Needed: the short bar that carries a robot's welding torch between two clamps. Distances run along the bar from the middle of the first clamp.

- First clamp: 12 mm bore from −10 to 10 mm, one M5 screw from above at 0.
- Second clamp: 12 mm bore from 30 to 56 mm, two M5 screws from the side at 37 and 49 mm.
- The torch sits 62 mm above the bar, at 43 mm, and may load it with 60 N in any direction.
- The torch must come back to the same angle after the clamps have been opened, and the bar may let it move 0.05 mm at most under load.
- Heat and spatter nearby. 300 a year.

Twist governs. A sideways 60 N at the torch turns the bar with 60 × 62 = 3.7 N m. The bores are 0.04 mm wider than the bar, so only the screws hold it, and it twists over the 37 mm from the first screw to the next. Over that length a plain 12 mm steel bar would let the torch move about 0.053 mm, and sideways bending would add nearly 0.01 mm. Aluminium would give about three times as much, so the bar is C45.

A plain bar would thus let the torch move about 0.06 mm and miss the limit of 0.05 mm by 0.01 mm. So the bar is 16 mm thick between the clamps, from 10.5 to 29.5 mm, which leaves a gap of 0.5 mm to each. The torch then moves about 0.04 mm: 0.034 mm from twist and 0.006 mm from sideways bending. Both bores stay at 12 mm, and each clamp still slides on from its own end. Bending is slight: at worst, 60 N × 75 mm gives 30 MPa at the first clamp's screw, where the flat thins the bar.

In the clamps it is turned to 11.96 mm, so that it slides into both reamed bores. It is 66 mm long, flush with the outer face of each clamp. Both ends are chamfered.

Two flats, each 1 mm deep, fix the angle. One faces up at 0 and is 8 mm long. The other faces sideways at 43 mm and is 20 mm long for the pair of screws. They also keep screw marks below the round surface, so the bar still draws out. Blackening protects it without adding thickness.

The model, in build123d:

```python
"""Torch rod. z runs along the bar from the middle of the first clamp; y is up, toward the torch, and the pair of screws comes from -x."""

from build123d import *

LEAD = 0.6  # lead-in of seats and spigots
PLAY = 0.04  # off a spigot's diameter
ROD_D = 12
ROD_L = 66
HOLDER_AT = 43
ROD_MID_D, ROD_MID = 16, (10.5, 29.5)  # thicker between the clamps, against twist
X = Vector(1, 0, 0)
Y = Vector(0, 1, 0)
UP = (Align.CENTER, Align.CENTER, Align.MIN)


def facing(at, normal, turn=0):
    """A place whose z looks along the normal and whose x is the piece's x (its y, if the normal is x)."""
    normal = Vector(normal)
    across = Y if abs(normal.Y) < 0.5 and abs(normal.X) > 0.01 else X
    return Location(Plane(Vector(at), across, normal)) * Rot(0, 0, turn)


def turned(profile, place=Location()):
    """A solid of revolution about the place's z from (radius, z) corners."""
    with BuildPart() as solid:
        with BuildSketch(Plane.XZ):
            Polygon(*profile, align=None)
        revolve(axis=Axis.Z)
    return solid.part.moved(place)


ROD_FLAT = ROD_D / 2 - 1
ROD_PROFILE = [(0, -10), (ROD_D / 2 - LEAD, -10), ((ROD_D - PLAY) / 2, LEAD - 10), ((ROD_D - PLAY) / 2, ROD_MID[0]), (ROD_MID_D / 2, ROD_MID[0]), (ROD_MID_D / 2, ROD_MID[1]), ((ROD_D - PLAY) / 2, ROD_MID[1]), ((ROD_D - PLAY) / 2, ROD_L - 10 - LEAD), (ROD_D / 2 - LEAD, ROD_L - 10), (0, ROD_L - 10)]
HOLDER_CLAMP_PITCH = 12
ROD_FLATS = [(facing((0, ROD_FLAT, 0), Y, 90), 8), (facing((-ROD_FLAT, 0, HOLDER_AT), -X, 90), HOLDER_CLAMP_PITCH + 8)]  # for the clamp screws: place, length

with BuildPart() as part:
    add(turned(ROD_PROFILE))
    for place, length in ROD_FLATS:
        with Locations(place):
            Box(length, 2 * ROD_D, ROD_D, align=UP, mode=Mode.SUBTRACT)

result = part.part
```
